The front half of a toy robot's pelvis joins two swinging legs to a turning torso. Datum: the hip axis at the robot's middle.

- Rear half: meets this one on the upright plane through the hip axis. It holds the charging socket, whose inner end lies on that plane, centred 6 mm below the axis; this half must back it when a plug is pushed in.
- Hips: journals 16.2 mm across enter from both sides, between hip faces 36.2 mm apart. Each carries a 14 x 1.5 mm rubber ring 12.6 mm from the middle, and further in a 19 mm flange, 8.6 to 11.2 mm from the middle, which must not pull out and has a notch 0.6 mm deep for the detent. Two opposite stop lugs, 24.2 mm across and 60 degrees wide, stand in line with the thigh and reach in to 15.8 mm from the middle. Swing is 15 degrees each way from the driving pose, in which the thigh leans 20 degrees forward.
- A 3 mm steel pin runs along the hip axis.
- Torso: its floor is 18 mm up, with a 16.4 mm bore on the vertical axis that must retain this part and let it turn 20 degrees each way. The bore squeezes a 14 x 1.5 mm rubber ring 5.4 mm above that level and ends 6.5 mm above it. Two notches in the floor, one on each side, 24.4 mm across and 100 degrees wide, stop the turn. Six 0.8 mm wires pass through.
- Detents: plungers 4.2 x 7 x 10.5 mm, 9.7 mm each side, tips 8.9 mm ahead. Each spring starts 2.4 mm behind its tip, is 11.7 mm long when free, has a rate of 4.6 N/mm and must press with about 12 N. Plungers retract 0.6 mm.
- Loads: 2.8 N m at a hip, 2.6 N m at the waist, and a short 70 N pull on a hand.
- Indoor use; 100,000 a year.

Curved show faces, bearings and spring pockets in one piece, at this volume, point to injection-moulded ABS with 2 mm walls.

Each hip ring runs in a 1.1 mm rib that reaches from floor to roof, so the 2.8 N m goes into the whole box. Fins tie the rib to the side wall. Its draft thickens it to 1.45 mm at the front wall. That is 0.73 of a 2 mm wall, where about 0.6 is usual, and would risk a sink mark in front, so the front wall alone is 2.4 mm thick, which brings the rib to 0.6 of it. A middle rib closes on the steel pin.

The detent pockets set the depth. Their floors lie 20.3 mm ahead of the axis, which leaves the spring 9.0 mm: 2.7 mm x 4.6 N/mm = 12 N. The plunger can still retract 0.9 mm, and about 2.3 mm of skin remains in front.

Half of a hollow waist spigot stands on the roof, with a ring groove, a flange and stop lugs. Its 9.8 mm bore passes the wires and leaves 2.1 mm under the groove. The flange under a 70 N pull is to be tested.

Two cored screw posts stand on the centre line and take 16 mm screws from behind.

The model, in CadQuery:

```python
"""Pelvis front. X runs to the robot's left, Y up from the ground and Z ahead of the seam; the brief's datum is at (0, 150, 0)."""

import math
import cadquery as cq

WAIST_Z = 168
HIP_Z = 150
PELVIS_X = 18
THIGH_LEAN = 20
RANGE = dict(hip=(-15, 15))
WALL = 2
FRONT_WALL = 2.4  # the hip rings' ribs are 1.45 thick where they meet it, and would leave sinks in a thinner one
RIB = 1
RIB_DRAFT = 0.5
LIP, LIP_INSET = 0.7, 1.15  # stepped seam
SCREW_LENGTH = 8
PILOT_D = 1.8
CLEAR_D = 2.6
LONG_SCREW, POST_FLOOR = 16, 1.4  # deep posts take a long screw, so that the pin that cores them steps down; the skin left under a post
POST_D, POST_OUT = 4.6, 1  # screw bosses; a post stands out past the parting
PLAY = 0.1  # on the radius of every moulded journal
GLAND = 1.2
GROOVE = 2
BIG_RING = 14
CRADLE = (4.2, 6.6)
FLANGE = 1.4
SPINE, FINS = 1.1, dict(hip=(4.3, 8.9))  # a cradle is a thin rib with fins, at these distances from the axis
LUGS = dict(waist=[(-30, 30), (150, 210)], hip=[(-30, 30), (150, 210)])  # stop lugs, in degrees round the spigot
LUG_SIZE = dict(waist=(4, 2.2), hip=(4, 2.2))  # height and length, for 20 N at a palm or sole
PELVIS_DEPTH, PELVIS_FOOT = 23.5, 130
PELVIS_SCREWS = [(0, 137), (0, 157.5)]
HIP_PIN = (3, 56)
DETENT_X = 9.7
DETENT_DEPTH = 0.6
PLUNGER = (4.2, 7, 10.5)
PLUNGER_NOSE = 0.9
DETENT_FLOOR = 20.3
PRESS = 0.03
SIDEWAYS = cq.Plane((0, 0, 0), (0, 0, 1), (-1, 0, 0))  # sketches in (Z, Y), drawn out toward -X


def sin(degrees):
    return math.sin(math.radians(degrees))


def cos(degrees):
    return math.cos(math.radians(degrees))


def tan(degrees):
    return math.tan(math.radians(degrees))


def box(x0, x1, y0, y1):
    return [(x0, y0), (x1, y0), (x1, y1), (x0, y1)]


def centred(size, x=0, y=0):
    return box(x - size[0] / 2, x + size[0] / 2, y - size[1] / 2, y + size[1] / 2)


def sketch(points, inset=0, z=0):
    """A wire through corners (x, y) or (x, y, radius), drawn in by inset."""
    corners = [cq.Vector(p[0], p[1], z) for p in points]
    turn = math.copysign(1, sum(a.cross(b).z for a, b in zip(corners, corners[1:] + corners[:1])))
    runs, edges = [], []
    for point, before, at, after in zip(points, corners[-1:] + corners, corners, corners[1:] + corners[:1]):
        a, b = (at - before).normalized(), (after - at).normalized()
        at = at + cq.Vector(-a.y - b.y, a.x + b.x, 0) * (turn * inset / (1 + a.dot(b)))
        if len(point) == 2:
            runs.append([at])
            continue
        r, half = max(point[2] - inset * turn * math.copysign(1, a.cross(b).z), 0.2), math.acos(a.dot(b)) / 2
        runs.append([
            at - a * (r * math.tan(half)),
            at + (b - a).normalized() * (r * (1 / math.cos(half) - 1)),
            at + b * (r * math.tan(half)),
        ])
    for run, following in zip(runs, runs[1:] + runs[:1]):
        if len(run) > 1:
            edges.append(cq.Edge.makeThreePointArc(*run))
        if (run[-1] - following[0]).Length > 1e-4:
            edges.append(cq.Edge.makeLine(run[-1], following[0]))
    return cq.Wire.assembleEdges(edges)


def tiers(points, levels):
    """One outline carried through levels of (height, inset)."""
    return cq.Workplane(obj=cq.Solid.makeLoft([sketch(points, inset, z) for z, inset in levels], True))


def pad(points, z0, z1, draft=1, inset=0):
    """An extrusion from z0 to z1 that narrows by its draft."""
    if not draft:
        return cq.Workplane(obj=cq.Solid.extrudeLinear(sketch(points, inset, z0), [], cq.Vector(0, 0, z1 - z0)))
    return tiers(points, [(z0, inset), (z1, inset + abs(z1 - z0) * tan(draft))])


def turned(profile, at=(0, 0), along=(0, 0, 1), arc=None, zero=None):
    """A profile of (radius, distance) revolved about an axis; arc: only between two angles, counted from zero toward +Z."""
    along, up = cq.Vector(*along), cq.Vector(0, 0, 1)
    if arc:
        zero = cq.Vector(*zero)
        start, way, angle = zero * cos(arc[0]) + up * sin(arc[0]), zero.cross(up).dot(along), arc[1] - arc[0]
    else:
        start, way, angle = cq.Vector(1, 0, 0) if along.z else cq.Vector(0, 0, -1), 1, 360
    plane = cq.Plane((at[0], at[1], 0), start, start.cross(along))
    return cq.Workplane(plane).polyline(profile).close().revolve(angle, (0, 0, 0), (0, way, 0))


def peg(at, d, z0, z1, draft=RIB_DRAFT):
    """A round boss or hole, d across at z0, that widens by its draft toward z1."""
    return turned([(0, z0), (d / 2, z0), (d / 2 + abs(z1 - z0) * tan(draft), z1), (0, z1)], at)


def rib(x0, x1, y0, y1, z0=0):
    """A rib that stands from the wall up to z0."""
    return pad(box(x0, x1, y0, y1), z0, 34, -RIB_DRAFT)


def floor(inset):
    """Where a half body is cut off: rooms reach a little past the parting."""
    return -0.2 if inset else 0


def pilot(at, z0, z1):
    return turned([
        (0, z0 - 1),
        (PILOT_D / 2 + 0.3, z0 - 1),
        (PILOT_D / 2 + 0.3, z0),
        (PILOT_D / 2, z0 + 0.3),
        (PILOT_D / 2 - (z1 - z0) * tan(RIB_DRAFT), z1),
        (0, z1),
    ], at)


def cored_depth(at, room):
    """How deep a post is cored: until POST_FLOOR of the wall is left, square to the skin."""
    line = cq.Edge.makeLine(cq.Vector(at[0], at[1], 0), cq.Vector(at[0], at[1], 34))
    hit = max((v.Center() for v in line.intersect(room).Vertices()), key=lambda p: p.z)
    normal = room.facesIntersectedByLine((at[0], at[1], 0), (0, 0, 1))[-1].normalAt(hit)
    return hit.z + (WALL - POST_FLOOR - 0.8 * math.hypot(normal.x, normal.y)) / abs(normal.z)


def spigot(at, along, zero, r, joint):
    """The male side of a swivel, its half above the parting: journal, groove for the friction ring, retaining flange and stop lugs."""
    middle, flange, bottom, (height, length) = sum(CRADLE) / 2, CRADLE[1] + 0.2, r + PLAY - GLAND, LUG_SIZE[joint]
    ring = [
        (r, middle - GROOVE / 2 - 0.05),
        (bottom, middle - GROOVE / 2),
        (bottom, middle + GROOVE / 2),
        (r, middle + GROOVE / 2 + 0.05),
    ]
    body = turned([
        (0, -0.8),
        (r, -0.8),
        *ring,
        (r, flange),
        (r + FLANGE, flange + 0.07),
        (r + FLANGE, flange + FLANGE - 0.3),
        (r + FLANGE - 0.3, flange + FLANGE - 0.07),
        (0, flange + FLANGE + 0.2),
    ], at, along, (0, 180), zero)
    for start, end in LUGS[joint]:
        lug = [(r - 0.5, -0.8), (r + height, -0.8), (r + height, length - 0.3), (r - 0.5, length)]
        body = body.union(turned(lug, at, along, (max(start, 0), min(end, 180)), zero))
    return body


def cradle(s, reach, joint, end=CRADLE[1] - 0.1):
    """The thin rib that squeezes a spigot's ring, and the fins that tie it to the wall and take the flange's thrust."""
    body = pad(centred((SPINE, 2 * reach), s * (PELVIS_X - sum(CRADLE) / 2), HIP_Z), 0, 34, -RIB_DRAFT)
    x0, x1 = sorted((s * (PELVIS_X - WALL / 2), s * (PELVIS_X - end)))
    for fin in FINS[joint]:
        for y in (HIP_Z - fin, HIP_Z + fin):
            body = body.union(rib(x0, x1, y - RIB / 2, y + RIB / 2, 0.1))
    return body


def seat(at, along, zero, r, joint, turn=0):
    """The female side of a swivel, as a cutter: the bore, and the notches whose ends stop the lugs."""
    outer, length = r + LUG_SIZE[joint][0] + PLAY, LUG_SIZE[joint][1]
    cutter = turned([(0, -3), (r + PLAY, -1.2), (r + PLAY, CRADLE[1] + 0.8), (0, CRADLE[1] + 0.8)], at, along)
    for lug in LUGS[joint]:
        notch = [(r - 1, -1.8), (outer, -0.7), (outer, length + 0.4), (r - 1, length + 0.8)]
        cutter = cutter.union(turned(notch, at, along, [a + b + turn for a, b in zip(lug, RANGE[joint])], zero))
    return cutter


WAIST_R = BIG_RING / 2 + GLAND - PLAY
PLUNGER_AT = WAIST_R + FLANGE - DETENT_DEPTH  # depth of its tip in the notch
TOP = WAIST_Z - 0.1
OUTLINE = [(-PELVIS_X, PELVIS_FOOT, 8), (PELVIS_X, PELVIS_FOOT, 8), (PELVIS_X, TOP, 2.3), (-PELVIS_X, TOP, 2.3)]


def side_view(inset):
    """The pelvis from its side: its front leans, and is rounded above and below."""
    points = [
        (-5, PELVIS_FOOT - 1),
        (PELVIS_DEPTH - 2.2, PELVIS_FOOT - 1, 9),
        (PELVIS_DEPTH + 0.3, TOP + 0.9, 9.5),
        (-5, TOP + 0.9),
    ]
    return cq.Workplane(obj=pad(points, -30, 30, 0, inset).val().moved(cq.Location(SIDEWAYS)))


def pelvis_body(inset=0):
    return tiers(OUTLINE, [
        (floor(inset), inset),
        (PELVIS_DEPTH - 2.5 - 0.4 * inset, inset + 0.45),
        (PELVIS_DEPTH + 1, 3.4 + 1.3 * inset),
    ]).intersect(side_view(inset))


# thickens the front wall; it comes first, so that the detent pockets keep their depth
fittings = pad(box(-25, 25, 120, 180), 10, 30, 0).cut(side_view(FRONT_WALL))
for at in PELVIS_SCREWS:
    fittings = fittings.union(peg(at, POST_D, -POST_OUT, 34))
# The middle ribs of both halves close on the hips' pin; the front one also backs the charging socket
fittings = fittings.union(rib(-SPINE / 2, SPINE / 2, PELVIS_SCREWS[0][1], PELVIS_SCREWS[1][1], PLAY))
for s in (1, -1):
    guide = centred(PLUNGER[:2], s * DETENT_X, HIP_Z)
    fittings = (
        fittings
        .union(cradle(s, HIP_Z - PELVIS_FOOT, "hip"))  # from floor to roof
        .union(pad(guide, PLUNGER_AT + PLUNGER_NOSE + 0.1, 34, -RIB_DRAFT, -RIB - 0.1))
        .cut(pad(guide, DETENT_FLOOR, PLUNGER_AT, -RIB_DRAFT, -0.04))
    )

# A half shell with its bosses and ribs. The half with the lip takes the screws
inside = pelvis_body(WALL)
room = inside.union(pad(OUTLINE, floor(WALL), floor(WALL) - 2 * POST_OUT, 0, WALL)).cut(fittings)
half = (
    pelvis_body()
    .union(spigot((0, WAIST_Z), (0, 1, 0), (1, 0, 0), WAIST_R, "waist"))
    .union(pad(OUTLINE, 0, -LIP, 0, LIP_INSET))
    .cut(room)
)

openings = seat((PELVIS_X, HIP_Z), (-1, 0, 0), (0, -1, 0), WAIST_R, "hip", THIGH_LEAN)
half = half.cut(openings).cut(openings.mirror("YZ"))

# leaves a full wall under the ring's groove
way_r = WAIST_R - 0.7 - 2.5
half = half.cut(turned([(0, -3), (way_r, -3), (way_r, 10), (0, 10.5)], (0, WAIST_Z), (0, 1, 0)))

half = half.cut(cq.Workplane("YZ", origin=(-2, HIP_Z, 0)).circle((HIP_PIN[0] - PRESS) / 2).extrude(4))

# Pilot holes cored down into the wall. A long screw runs clear until its last SCREW_LENGTH
start = LONG_SCREW - SCREW_LENGTH - POST_OUT
for at in PELVIS_SCREWS:
    half = half.cut(peg(at, CLEAR_D, start, -POST_OUT - 1)).cut(pilot(at, start, cored_depth(at, inside.val())))

result = half
```
